Behind each of two pole hinges, a sanding head's thin hood needs backing from inside. Positions along the hinge are from its middle, plus toward the hood's end.

- Hood: 2 mm 5052 aluminium, folded 45° between a vertical wall and a slope, 2 mm inside radius.
- Outside, two 22 mm round lugs are welded along the fold, from −60 to −41 and from +41 to +61 mm.
- Each hinge brings in 96 N of weight and up to 23 N m about its pin.
- At the ends of its swing a stop at +33 mm strikes the wall up to 26 mm below the fold, or the slope up to 9 mm above it.
- Room inside: an end plate at +69 mm; a stud in the wall 42 mm below the fold.
- Two per head, 60 a year.

Lugs and stop load a 2 mm sheet close to its fold, so the backing has to lie on both flats and reach past every load.

It is a 4 mm strip of 5052-H32, the hood's own alloy, laser-cut, bent once by 45° and welded in. A 4 mm sheet is eight times as stiff in bending as a 2 mm one.

At 126 mm long it runs from −63 to +63 mm, just past both lugs, and stays 6 mm off the end plate. Each leg is 30 mm. The lower one ends about 31 mm below the fold: beyond the stop's 26 mm and short of the stud at 42 mm.

The bend has a 4 mm inside radius, equal to the thickness, which makes 8 mm outside. That is larger than the hood's 2 mm inner radius, so the doubler never rides on the corner and both legs lie flat.

The model, in build123d:

```python
"""Hinge doubler. Backs the sheet where the lugs pull and the swing stop bears.
x runs along the hinge from its middle, z is up; the hood's fold has its outer corner at y = 124, z = 42."""

import math
from build123d import *

HOOD_T = 2
HOOD_TOP, HOOD_FLAT, HOOD_SIDE, FRONT_EDGE, REAR_EDGE = 109, 57, 124, 5, -58
RIDGE = HOOD_TOP - (HOOD_SIDE - HOOD_FLAT)
HOOD_LINE = [(-HOOD_SIDE, FRONT_EDGE), (-HOOD_SIDE, RIDGE), (-HOOD_FLAT, HOOD_TOP), (HOOD_FLAT, HOOD_TOP), (HOOD_SIDE, RIDGE), (HOOD_SIDE, REAR_EDGE)]
DOUBLER_T, DOUBLER_LEG, DOUBLER_L = 4, 30, 126  # inside the hood, behind each hinge


def polar(radius, degrees, centre=(0, 0)):
    return centre[0] + radius * math.cos(math.radians(degrees)), centre[1] + radius * math.sin(math.radians(degrees))


def inset(line, depth):
    """The line that runs at that depth on the right hand of a line."""
    normals = [Vector(b[1] - a[1], a[0] - b[0]).normalized() for a, b in zip(line, line[1:])]
    shifts = [(a + b) * (depth / (1 + a.dot(b))) for a, b in zip(normals[:1] + normals, normals + normals[-1:])]
    return [(p[0] + s.X, p[1] + s.Y) for p, s in zip(line, shifts)]


def corners(sketch, points):
    return [v for v in sketch.vertices() if any(math.dist((v.X, v.Y), p) < 0.01 for p in points)]


def folded(line, thickness, radius, x):
    """The section at x of a sheet whose outside follows the line, bending to the right."""
    inner = inset(line, thickness)
    with BuildSketch(Plane.YZ.offset(x)) as section:
        Polygon(*inner, *line[::-1], align=None)
        fillet(corners(section, line[1:-1]), radius + thickness)
        fillet(corners(section, inner[1:-1]), radius)
    return section.sketch


def doubler_line():
    corner = inset(HOOD_LINE, HOOD_T)[4]
    return [polar(DOUBLER_LEG, 135, corner), corner, polar(DOUBLER_LEG, -90, corner)]


with BuildPart() as doubler:
    extrude(folded(doubler_line(), DOUBLER_T, DOUBLER_T, -DOUBLER_L / 2), DOUBLER_L, dir=(1, 0, 0))

result = doubler.part
```
